Link a switch's rocking frame to an interlock slide, so that each throw shifts the slide by 7.6 mm. The slide runs on the deck, this part beneath it, joined through slots. Positions: right of centre / from line end, switch ON; depths below the deck's underside, in mm.

- Slide: two M5 screws with spacers, at 69.5/107 and 69.5/158. The spacers set this part's top 0.75 deep.
- Frame: a 5 thick crosspiece with a slot 6 wide and 10.8 long, centred at 81.25/123.8 and 55 deep. It rocks 13° each way about an axis at 120, 72 deep.
- Box opening: its edge is at 72 right up to 86 from the line end, then at 86 right up to 185.

At OFF the slide is 7.6 nearer the line end. The load is friction: slide and driver weigh about 2 N together. Dry air; 1,500 a year.

The push arrives 54 mm below the surface the driver runs along, so tilting matters more than strength. I fold it from 2.5 mm S235, laser-cut and zinc plated: a level plate under the deck and a leg down to the frame.

The leg ends in a round head of 10 mm. It has 0.4 mm at each end of the 10.8 mm slot, and being round it keeps that fit while the crosspiece rocks. But friction lets the slide lag by this play: with the head level with the slot's middle, a throw would shift it only 6.8 mm, 0.8 mm short of the 7.6 mm needed. So the head sits 1.8 mm higher, its centre 53.7 mm below the deck: farther from the frame's axis the slot sweeps wider, which makes up the play. A 6 mm neck above the head stays clear of the slot's edges. Upward the leg widens to 24 mm, where it joins a flange 16 mm deep that stiffens the plate.

The plate is 81 mm long. A runner 11 mm wide takes it 33 mm farther toward the line end, 114 mm in all, and this longer bearing keeps the slide from cocking. The runner ends at 71 mm from centre, because the opening's edge is at 72 mm there.

CAD program (build123d, mm):

```python
"""Slide driver, drawn at switch ON: x right of centre, y from the line end, z up, with the deck's underside at z = 205."""

from math import asin, cos, degrees, radians, sin, tan
from build123d import *

GUARD = 2
BRACKET = 2.5
CLEAR5 = 5.5
TOP = 205
DECK_TOP = TOP + BRACKET
SLIDE_Z, SLIDE_SCREWS, SLIDE_SPACER, DRIVER_X = DECK_TOP + GUARD, [(69.5, 107), (69.5, 158)], 5.25, 80
AXIS_Z = 133
HANDLE = (-125, AXIS_Z)
HANDLE_SWING = 50
BAIL, BAIL_X, BAIL_T, BAIL_RISE, TONGUE = (120, AXIS_Z), 179, 5, 17, 107
TONGUE_X = BAIL_T / 2 - BAIL_X
BAIL_TILT = degrees(asin((HANDLE[0] - TONGUE_X) * tan(radians(HANDLE_SWING / 2)) / TONGUE))


def polar(radius, angle, centre=(0, 0)):
    return centre[0] + radius * cos(radians(angle)), centre[1] + radius * sin(radians(angle))


HEAD_PLAY = 0.4  # at each end of the crosspiece's slot
SLOT_MIDDLE = polar(BAIL_RISE, 90 - BAIL_TILT, BAIL)
DRIVER_HEAD = SLOT_MIDDLE[0], SLOT_MIDDLE[1] + HEAD_PLAY / sin(radians(BAIL_TILT))  # higher, where the slot's wider sweep makes up the play


def level(z):
    return Plane.XY.offset(z)


def front(y):
    return Plane.XZ.offset(-y)


def side(x):
    return Plane.YZ.offset(x)


def outline(*corners):
    """A polygon in the sketch that is being drawn; a corner is (u, v) or (u, v, radius)."""
    with BuildSketch() as polygon:
        with BuildLine():
            Polyline([corner[:2] for corner in corners], close=True)
        make_face()
        for u, v, radius in (corner for corner in corners if len(corner) == 3):
            fillet(polygon.vertices().sort_by_distance((u, v, 0))[0], radius)
    add(polygon.sketch)


def plate(plane, thick, *corners, mode=Mode.ADD):
    with BuildSketch(plane) as face:
        outline(*corners)
    extrude(face.sketch, thick, dir=plane.z_dir, mode=mode)


def fold(plane, wide, thick, *points, radius=None):
    """Extrudes a bent section. The metal lies left of the points; bends have a radius of one thickness if none is given."""
    inner, path = radius or thick, [Vector(point) for point in points]
    lefts = [Vector(0, 0, 1).cross(b - a).normalized() for a, b in zip(path, path[1:])]
    near, far = [], []
    for p, a, b in zip(path, lefts[:1] + lefts, lefts + lefts[-1:]):
        q, turn = p + (a + b) * (thick / (1 + a.dot(b))), a.cross(b).Z
        near.append((p.X, p.Y, inner + thick * (turn > 0))[:2 if a is b else 3])
        far.append((q.X, q.Y, inner + thick * (turn < 0))[:2 if a is b else 3])
    plate(plane, wide, *near, *reversed(far))


def pads(plane, high, size, *points, taper=0, mode=Mode.ADD):
    """Extrudes a circle (diameter) or a rounded rectangle (wide, long, radius) at each point."""
    with BuildSketch(plane) as faces, Locations(*points):
        RectangleRounded(*size) if isinstance(size, tuple) else Circle(size / 2)
    extrude(faces.sketch, high, taper=taper, mode=mode)


def holes(plane, size, *points, reach=6):
    """Cuts through the sheet that lies within reach of the plane."""
    pads(plane.offset(-reach), 2 * reach, size, *points, mode=Mode.SUBTRACT)


top, (y, z) = SLIDE_Z - SLIDE_SPACER, DRIVER_HEAD
with BuildPart() as driver:
    fold(front(180), 81, BRACKET, (DRIVER_X + BRACKET, top - 16), (DRIVER_X + BRACKET, top), (60, top))
    plate(level(top), -BRACKET, (60, 66, 3), (71, 66, 3), (71, 100), (60, 100))  # a long runner keeps the slide from cocking
    plate(side(DRIVER_X), BRACKET, (y - 12, top - 16), (y - 3, z + 5), (y - 3, z), (y + 3, z), (y + 3, z + 5), (y + 12, top - 16))
    pads(side(DRIVER_X), BRACKET, 10, DRIVER_HEAD)
    holes(level(top), CLEAR5, *SLIDE_SCREWS)

result = driver.part
```
